Cable bundles pass from bay to bay of a satellite through square windows milled in its aluminium decks. The bare edges would chafe them in the launch's vibration, so each window needs a lining.

The windows are 42 mm square with 10 mm corner radii. One deck is 20 mm thick, two are 15 mm. A nine-way plug, 31 x 15 mm, must still pass. The bundle, up to 12 mm thick, is tied to a base of 12 x 12 mm, which is bonded to one inner wall of the lining. The tie passes some 7 N into it at launch. The parts work in vacuum. Three are needed a year, and one design should serve all three windows.

Phenolic laminate is softer than the deck's edge, takes adhesive well and can be milled in ones and threes without a mould.

The outside is 41.8 mm square, which leaves 0.1 mm a side for the bond. The bore is 37 mm square, so the plug passes and the wall is 2.4 mm. Its flat sides are wider than the tie's base.

Both mouths are rounded to 1.5 mm, as that is where a bundle leans and rubs. The inner corners have a radius of 7.5 mm, which runs parallel to the outside and suits a cutter.

A length of 20 mm serves every window: the lining lies flush in the thick deck and stands out 2.5 mm on each side of the thin ones.

The model, in FreeCAD:

```python
"""Window liner. Flush in the base tray; in the thinner trays it stands out alike on both sides."""

import FreeCAD as App
import Part
from FreeCAD import Vector

BASE_T = 20
GRID = 46
RIB = 4
POCKET_R = 10
POCKET = GRID - RIB
WINDOW_BORE, WINDOW_LINER_L, WINDOW_MOUTH_R, WINDOW_GLUE = 37, BASE_T, 1.5, 0.1
WINDOW_BORE_R = POCKET_R - (POCKET - WINDOW_BORE) / 2


def rounded_block(size, radius):
    block = Part.makeBox(size, size, WINDOW_LINER_L, Vector(-size / 2, -size / 2, -WINDOW_LINER_L / 2))
    return block.makeFillet(radius, [e for e in block.Edges if e.BoundBox.ZLength > WINDOW_LINER_L / 2])


liner = rounded_block(POCKET - 2 * WINDOW_GLUE, POCKET_R - WINDOW_GLUE)
liner = liner.cut(rounded_block(WINDOW_BORE, WINDOW_BORE_R))

# the bore's edges at both ends
reach = (WINDOW_BORE + POCKET) / 4
mouths = []
for e in liner.Edges:
    box = e.BoundBox
    if box.ZLength < 0.01 and max(-box.XMin, box.XMax, -box.YMin, box.YMax) < reach:
        mouths.append(e)
liner = liner.makeFillet(WINDOW_MOUTH_R, mouths)

result = liner
Part.show(result)
```
